This part closes the rear of a microwave oven's cavity and carries the cooling fan's motor; 200,000 are needed a year. Sizes are in mm, sideways from the cavity's middle and upward from the worktop: the cavity's opening spans ±147 and 34 to 212, with 12 mm flanges round it that are spot-welded to the plate, the left one notched 4 mm deep at 130 to clear a case screw, the base's top face lies at 14 with screw holes at -156, 60 and 265, 17 in front of the plate's rear face, and the case, 447.8 wide inside, from -168.4 to 279.4, with its top at 248.4, slides on from behind with a front fold that reaches 2.8 inward and is held at (-159, 130), (78, 239), (270, 60) and (270, 234). The 430 g motor stands on two 9 mm legs with M4 threads at (191, 158) and (235, 158), turns 38 to 47 times a second and draws air through a 108 mm square duct, centred on the motor and held at (188, 219) and (218, 219). Steam leaves above the roof's flange at 224; the cord's 14 x 12 grommet sits at (128, 234), the earth screw at (100, 234) and a stay's screw at (259, 222).

The plate must be closed over the cavity, open to air beside it, and stiff where the motor stands. I use 0.8 mm DC01, pierced, embossed and blanked flat, then flanged, spot-welded to the cavity and painted with it. Paint all over would insulate the cord's earth terminal and could leave the oven unearthed; it would also insulate the stay, through which the magnetron and the mains filter are earthed. So a circle of 12 mm round the earth screw's hole and another round the stay's are masked on the inner face before painting, and terminal and stay clamp on bare steel.

The inlet is a field of 6 mm holes at 8 mm pitch, left plain round the motor's screws. Perforation softens the sheet, so two upright ribs, 2.4 mm high and 60 mm long on top, run just inside the motor's legs. I estimate that the motor then rocks at 61 Hz, above its 47 turns a second; a sample must confirm it. Two rows of 4.5 mm holes above the roof's flange let steam out.

The side flanges are 12 mm deep and stand 3 mm inside the case, so its fold slides past. The bottom flange is 24 mm deep to take the base screws. Threads for case and base are drawn collars, which give M4 1.8 mm of metal instead of 0.8 mm.

The part in CadQuery (millimetres):

```python
"""Back plate."""

from math import dist, radians, sin
import cadquery as cq

LEFT = -169
RIGHT = 280
TOP = 249
BASE_Z = 14
THIN = 0.6
THICK = 0.8
LAP, SILL = 12, 24  # flanges for spot welds and for the base screws
IN_LEFT, IN_RIGHT, IN_TOP = LEFT + THIN, RIGHT - THIN, TOP - THIN
BACK_INSET = 3
CAVITY_W, CAVITY_D, FLOOR_Z, ROOF_Z = 294, 311, 34, 212
WALL_X = CAVITY_W / 2
MID_Z = (FLOOR_Z + ROOF_Z) / 2
BAY_X, BACK_Y = WALL_X + THIN, THICK + CAVITY_D
REAR_Y = BACK_Y + THICK
STAY_Z = 222
STAY_SCREW_X = 259
FAN_X = 213
FAN_Z = 158
FAN_SCREWS = [(FAN_X + side * 22, FAN_Z) for side in (-1, 1)]
FAN_RIBS, FAN_RIB, FAN_RIB_H = [(FAN_X + side * 12.5, FAN_Z) for side in (-1, 1)], (3, 60, 1), 2.4  # stiffen the back plate beside the motor's legs
HOOD_W = 108
HOOD_SCREWS = [(x, FAN_Z + HOOD_W / 2 + 7) for x in (188, 218)]
CORD_X, EARTH_X, CORD_Z = 128, 100, 234
CLEAR = 4.6
COLLAR_H = 1
M4 = 4
BACK_SCREWS = [(x, REAR_Y - 17) for x in (-156, 60, 265)]
CASE_SCREWS = [(LEFT + 10, 130), (78, TOP - 10), (RIGHT - 10, 60), (RIGHT - 10, 234)]


def block(x0, x1, y0, y1, z0, z1):
    return cq.Workplane("XY", origin=(x0, y0, z0)).box(x1 - x0, y1 - y0, z1 - z0, centered=False)


def rounded(w, h, r):
    return cq.Sketch().rect(w, h).vertices().fillet(r)


def collars(sheet, plane, points):
    """Tapped collars drawn out of the sheet; the plane is the face opposite the one that they stand on."""
    sheet = sheet.union(plane.pushPoints(points).circle((M4 + THICK) / 2).extrude(THICK + COLLAR_H))
    return sheet.cut(plane.pushPoints(points).circle(M4 / 2).extrude(THICK + COLLAR_H))


def field(u0, u1, v0, v1, pitch):
    """Staggered rows of perforations."""
    rise = pitch * sin(radians(60))
    return [(u0 + (i + row % 2 / 2) * pitch, v0 + row * rise) for row in range(int((v1 - v0) / rise) + 1) for i in range(int((u1 - u0) / pitch + 1 - row % 2 / 2))]


def folded(outer, inner, bends):
    """A folded strip between two blocks; inside radii are one thickness."""
    return block(*outer).edges(bends).fillet(2 * THICK).cut(block(*inner).edges(bends).fillet(THICK))


left, right = IN_LEFT + BACK_INSET + THICK, IN_RIGHT - BACK_INSET - THICK
low, top = BASE_Z + THICK, IN_TOP - BACK_INSET - THICK
edge, notch = REAR_Y - LAP, 3 * THICK

# plate with a flange on each side; the top flange runs to the bay
plate = folded(
    (left - THICK, right + THICK, edge, REAR_Y, low + notch, top - notch),
    (left, right, edge, BACK_Y, low + notch, top - notch),
    "|Z and >Y",
)
plate = plate.union(folded(
    (left + notch, BAY_X, edge, REAR_Y, MID_Z, top + THICK),
    (left + notch, BAY_X, edge, BACK_Y, MID_Z, top),
    "|X and >Y and >Z",
))
plate = plate.union(folded(
    (left + notch, right - notch, REAR_Y - SILL, REAR_Y, BASE_Z, MID_Z),
    (left + notch, right - notch, REAR_Y - SILL, BACK_Y, low, MID_Z),
    "|X and >Y and <Z",
))
plate = plate.cut(block(right - notch, RIGHT, edge, REAR_Y, STAY_Z - 9, TOP))  # lets the chassis support in
plate = plate.union(block(BAY_X + 2, right, BACK_Y, REAR_Y, STAY_Z - 6, IN_TOP - BACK_INSET))

w, h, r = FAN_RIB
rib = rounded(h + 2 * FAN_RIB_H, w + 2 * FAN_RIB_H, r + FAN_RIB_H)
for x, z in FAN_RIBS:
    plate = plate.union(cq.Workplane("ZX", origin=(x, REAR_Y, z)).placeSketch(rib).extrude(FAN_RIB_H, taper=45))
    plate = plate.cut(cq.Workplane("ZX", origin=(x, BACK_Y, z)).placeSketch(rib).extrude(FAN_RIB_H, taper=45))

inlet = [p for p in field(FAN_X - 48, FAN_X + 48, FAN_Z - 48.5, FAN_Z + 49, 8) if all(dist(p, s) > 9 for s in FAN_SCREWS)
         and all(abs(p[0] - x) > 8 or abs(p[1] - z) > h / 2 + 7 for x, z in FAN_RIBS)]
rear = cq.Workplane("XZ", origin=(0, REAR_Y, 0))  # looks toward the user
screws = [*FAN_SCREWS, *HOOD_SCREWS, (STAY_SCREW_X, STAY_Z), (EARTH_X, CORD_Z)]  # round the last two, a circle of 12 on the inner face is masked from paint, for earth
plate = plate.cut(rear.pushPoints(screws).circle(CLEAR / 2).extrude(THICK))
plate = collars(plate, rear, CASE_SCREWS)
plate = plate.cut(cq.Workplane("XZ", origin=(CORD_X, REAR_Y, CORD_Z)).placeSketch(rounded(14, 12, 2)).extrude(THICK))
plate = collars(plate, cq.Workplane("XY", origin=(0, 0, BASE_Z)), BACK_SCREWS)
plate = plate.cut(rear.pushPoints(field(-140, 66, 227, 233, 6)).circle(4.5 / 2).extrude(THICK))
plate = plate.cut(rear.pushPoints(inlet).circle(6 / 2).extrude(THICK))

result = plate
```
